- Keeps rain in a drone's open battery tub from getting over its rim into the electronics.
- Sits between the tub's rim and the underside of the deck, which are parallel and 0.5 mm apart once the hull is screwed shut.
- Datum: middle of the body, y to the rear. The rim's inner edge runs at x = ±20.4 and from y = -29.6 to 49.2. Behind that, a recess for the latch runs at x = ±7.0 to y = 54.4. The rim is 1.0 mm wide.
- The deck thickens ahead of y = -32.2.
- Splashes only, no water pressure; -20 to 55 °C.
- The deck is lowered on by hand, with the seal out of sight.

Because nobody can see the joint close, the seal must be fixed beforehand and forgive some error. I use self-adhesive closed-cell foam, stuck under the deck and die-cut as one closed loop, so there are no butt joints to leak.

The foam is 0.8 mm thick. In the 0.5 mm gap it is squeezed by 0.3 / 0.8 = 38%, which takes up uneven faces without a large closing force.

The band is 1.8 mm wide over a rim of 1.0 mm. Its inner edge follows the rim's inner edge, so the spare 0.8 mm lies outside, away from the battery's path. At the front it ends at y = -31.4, clear of the thicker deck. The loop steps out round the latch recess. Its corners have small radii, except where the step begins on each side: there both edges turn sharply.

The part in build123d (millimetres):

```python
"""Bay gasket. Between the bay's rim and the deck"""

import math
from build123d import *

FINE_DRAFT = 0.6
DECK_Z = 87
GASKET_T = 0.8
PACK_LOW = 50.3
PACK_HALF = 19.7
PACK_FRONT = -28.9
PACK_REAR = 48.6
LATCH_W = 12
LATCH_Y = 50.8
LATCH_T = 2
LATCH_BARB = 1.1
BAY_PLAY = 0.3
BAY_GASKET_W = 1.8


def tan(degrees):
    return math.tan(math.radians(degrees))


def patch(plane, x0, x1, y0, y1, r=0):
    with BuildSketch(plane) as sketch:
        with Locations(((x0 + x1) / 2, (y0 + y1) / 2)):
            RectangleRounded(x1 - x0, y1 - y0, r) if r else Rectangle(x1 - x0, y1 - y0)
    return sketch.sketch


def bay_mouth():
    """Outline of the deck's opening for the battery and its latch."""
    grow = (DECK_Z - PACK_LOW) * tan(FINE_DRAFT) + BAY_PLAY
    half, rear, notch = PACK_HALF + grow, PACK_REAR + grow, LATCH_W / 2 + 0.8
    side = [(half, PACK_FRONT - grow), (half, rear), (notch, rear), (notch, LATCH_Y + LATCH_T + 0.2)]
    return [*side, *[(-x, y) for x, y in reversed(side)]]


POCKET_HALF = LATCH_W / 2 + 0.8
POCKET_REAR = LATCH_Y + LATCH_T + LATCH_BARB + 0.3

half, front = bay_mouth()[0]
rear = bay_mouth()[1][1]
with BuildPart() as gasket:
    with BuildSketch():
        for grow, r, mode in ((BAY_GASKET_W, 1.5, Mode.ADD), (0, 0.3, Mode.SUBTRACT)):
            add(patch(Plane.XY, -half - grow, half + grow, front - grow, rear + 0.1 + grow, r), mode=mode)
            add(patch(Plane.XY, -POCKET_HALF - 0.25 - grow, POCKET_HALF + 0.25 + grow, 0, POCKET_REAR + 0.3 + grow, r), mode=mode)
    extrude(amount=GASKET_T)

result = gasket.part
```
